A round floor robot drags a damp cloth behind its wheels. Users take it off to wash it. Design the cloth, without its fastening tapes.

Datum: robot's centre on the floor, y forward, mm.
- Carrier: flat face 3.5 above the floor, from y −72 back to a radius of 138, and up to 109 to each side.
- Hook-and-loop tapes, 1.5 thick together: 180 × 25 at y −90 and 60 × 10 at y −128.
- Four water plugs end 2.5 above the floor, at x ±22 and ±60, y −118.
- Mopped width at least 200.
- It must press on the floor without lifting the robot's wheels.
- 200,000 a year with new robots.

Microfibre pile soaks up water from the plugs, spreads it sideways and holds fine dust, so the cloth is cut from that in one stroke of a steel-rule die.

Thickness decides how it works. Under the tapes 3.5 − 1.5 = 2 mm are left. A cloth 3 mm thick is squeezed by a third there and presses on the floor, while the rest lies loose. A much thicker cloth would take weight off the wheels. The same 3 mm also overlaps the water plugs by 0.5 mm, so they touch it even where it lies loose.

The outline follows the carrier: 222 mm wide, straight in front at y −72, and round behind at a radius of 139.5 mm. It reaches 1.5 to 2 mm past the carrier at the rear and sides. The corners are rounded by 5 mm, since sharp ones curl and fray in the wash.

CAD program (OpenSCAD, mm):

```openscad
// Mop cloth.

$fn = 360;

R = 150;
TANK_X = 111;
MOP_Y = -72;
MOP_R = 139.5;
CLOTH_T = 3;
CORNER_R = 5;

module oblong(x0, x1, y0, y1) {
    translate([x0, y0])
        square([x1 - x0, y1 - y0]);
}

module cloth_outline() {
    offset(r = CORNER_R)
        offset(delta = -CORNER_R)
            intersection() {
                circle(r = MOP_R);
                oblong(-TANK_X, TANK_X, -R, MOP_Y);
            }
}

linear_extrude(height = CLOTH_T)
    cloth_outline();
```
